Two blade tails must be spread by a piston, and this part does it. Measure from its seat on the piston, forwards, in mm.

The piston offers a 10 H7 hole 2.5 deep, its mouth chamfered 0.6, then an M8 thread to 18 deep, in a pocket 29 across and 5 deep. At rest the blades' common pivot lies 86 ahead. Each tail has a heel of radius 20, ground hollow across its width to a radius of about 9 where it bears with the blades shut. With the blades shut, its centre is 42.5 behind the pivot and 27.5 off the axis; with the blades open, it has turned 8° inwards about the pivot. The stroke is 26, plus 2 of overrun. The tails end 53.5 behind the pivot, and the tip must stay 20 behind it.

A net thrust of 634 N has to give each blade 46 N m over the last 3.7° with fresh grease (friction 0.08). The wedge must let go by itself up to a friction of 0.2. It makes 1.6 million strokes a year, and the piston may turn. Quantity: 2,000 a year.

Because the piston may turn, the wedge is a round cone. At 13° a side each heel gets 634 / (2 × 0.303) = 1,050 N. At 47.4 mm from the pivot that is about 50 N m, against the 46 asked. The cone frees itself up to tan 13° = 0.23.

At 13° all the way the stroke would be 30 mm. A 21° tip therefore takes up the first half of the opening and brings it to 26 mm. A 40 mm radius blends the two, so the heels cross without a ridge. The tip ends 35.3 mm ahead of the seat, short of the 38 mm allowed.

The heels slide under load, so it is 16MnCr5, turned from 19 mm hexagon bar, with the cone case hardened and ground. The stud stays soft, and phosphate holds the grease. A 9.96 mm pilot centres it. The hexagon, only 3 mm high, takes a socket and stays clear of the tails.

The model, in FreeCAD:

```python
"""Wedge."""

from math import cos, radians, sin, sqrt, tan

import FreeCAD as App
import Part
from FreeCAD import Vector

PIVOT_X = 101.5
LEAD = 0.3  # chamfer at the pilot's end
CAP_L = 20.5
SPIGOT_L = 13
THREAD_CHAMFER = 0.7
PISTON_L = 7.5
SEAT_DEPTH = 5
PILOT_D = 10
STUD_D = 8
STROKE = 26  # until the edges meet
WEDGE_ANGLE = 13  # a side: the working cone, which cuts, and lets go by itself up to a friction of 0.23
TIP_ANGLE, KNEE_R = 21, 40  # the steeper tip takes up the first half of the gap
WEDGE_D, WEDGE_TIP_D, WEDGE_TIP_R = 18, 3.5, 0.8
HEX_AF, HEX_L = 19, 3
PILOT_L, PILOT_PLAY = 2, 0.04
NECK_D, NECK_L, STUD_L = 6.3, 2, 16
QUENCH_R = 0.5  # at the pilot's root
OPEN = 8  # degrees, each blade
HEEL, HEEL_R = (-42.5, 27.5), 20  # centre and radius of the track that rides on the wedge


def turned(point, angle):
    """A point of the plane, turned about the origin."""
    c, s = cos(radians(angle)), sin(radians(angle))
    return point[0] * c - point[1] * s, point[0] * s + point[1] * c


def apex_x(opening, angle):
    """Where the apex of a cone of this angle lies, from the pivot, when a blade that is open so far rides on it."""
    x, y = turned(HEEL, opening)
    return x + (y * cos(radians(angle)) - HEEL_R) / sin(radians(angle))


PIVOT_AT = CAP_L + PIVOT_X
PISTON_AT = CAP_L + SPIGOT_L
WEDGE_SEAT = PISTON_L - SEAT_DEPTH
WEDGE_AT = PISTON_AT + WEDGE_SEAT
WEDGE_SLOPE, TIP_SLOPE = tan(radians(WEDGE_ANGLE)), tan(radians(TIP_ANGLE))
WEDGE_APEX = PIVOT_AT + apex_x(0, WEDGE_ANGLE) - STROKE - WEDGE_AT
TIP_APEX = PIVOT_AT + apex_x(OPEN, TIP_ANGLE) - WEDGE_AT
CONE_X = WEDGE_APEX - WEDGE_D / 2 / WEDGE_SLOPE
KNEE_X = (TIP_APEX * TIP_SLOPE - WEDGE_APEX * WEDGE_SLOPE) / (TIP_SLOPE - WEDGE_SLOPE)
KNEE = Vector(KNEE_X, (TIP_APEX - KNEE_X) * TIP_SLOPE, 0)
WEDGE_L = TIP_APEX - WEDGE_TIP_D / 2 / TIP_SLOPE


def rounded(before, corner, after, radius):
    """Start, middle and end of the arc that rounds a corner between two points."""
    a = (before - corner).normalize()
    b = (after - corner).normalize()
    half = a.getAngle(b) / 2
    middle = (a + b).normalize() * (radius / sin(half) - radius)
    return corner + a * (radius / tan(half)), corner + middle, corner + b * (radius / tan(half))


pilot = (PILOT_D - PILOT_PLAY) / 2

# Stud, neck, pilot, working cone and tip
tip_end = Vector(WEDGE_L, 0, 0)
tip_corner = Vector(WEDGE_L, WEDGE_TIP_D / 2, 0)
cone_start = Vector(CONE_X, WEDGE_D / 2, 0)
shoulder = Vector(0, WEDGE_D / 2, 0)
tip = rounded(tip_end, tip_corner, KNEE, WEDGE_TIP_R)
knee = rounded(tip_corner, KNEE, cone_start, KNEE_R)
quench = rounded(shoulder, Vector(0, pilot, 0), Vector(-PILOT_L, pilot, 0), QUENCH_R)

# The neck is a round groove, its centre just outside the stud
neck_x = -PILOT_L - NECK_L / 2
neck_r = NECK_L / 2
neck_half = sqrt(neck_r**2 - (NECK_D / 2 + neck_r - STUD_D / 2) ** 2)
neck = (
    Vector(neck_x + neck_half, STUD_D / 2, 0),
    Vector(neck_x, NECK_D / 2, 0),
    Vector(neck_x - neck_half, STUD_D / 2, 0),
)

edges = Part.makePolygon([Vector(-STUD_L, 0, 0), tip_end, tip[0]]).Edges
edges.append(Part.Arc(*tip).toShape())
edges.append(Part.makeLine(tip[2], knee[0]))
edges.append(Part.Arc(*knee).toShape())
edges += Part.makePolygon([knee[2], cone_start, shoulder, quench[0]]).Edges
edges.append(Part.Arc(*quench).toShape())
edges += Part.makePolygon([
    quench[2],
    Vector(-PILOT_L + LEAD, pilot, 0),
    Vector(-PILOT_L, pilot - LEAD, 0),
    Vector(-PILOT_L, STUD_D / 2, 0),
    neck[0],
]).Edges
edges.append(Part.Arc(*neck).toShape())
edges += Part.makePolygon([
    neck[2],
    Vector(-STUD_L + THREAD_CHAMFER, STUD_D / 2, 0),
    Vector(-STUD_L, STUD_D / 2 - THREAD_CHAMFER, 0),
    Vector(-STUD_L, 0, 0),
]).Edges
section = Part.Face(Part.Wire(edges))
wedge = section.revolve(Vector(0, 0, 0), Vector(1, 0, 0), 360)

# Hexagon for a socket wrench
hex_r = HEX_AF / 2 / cos(radians(30))
hex_points = [Vector(0, hex_r * cos(radians(60 * i)), hex_r * sin(radians(60 * i))) for i in range(6)]
hexagon = Part.Face(Part.makePolygon(hex_points + hex_points[:1])).extrude(Vector(HEX_L, 0, 0))

result = wedge.fuse(hexagon).removeSplitter()
Part.show(result)
```
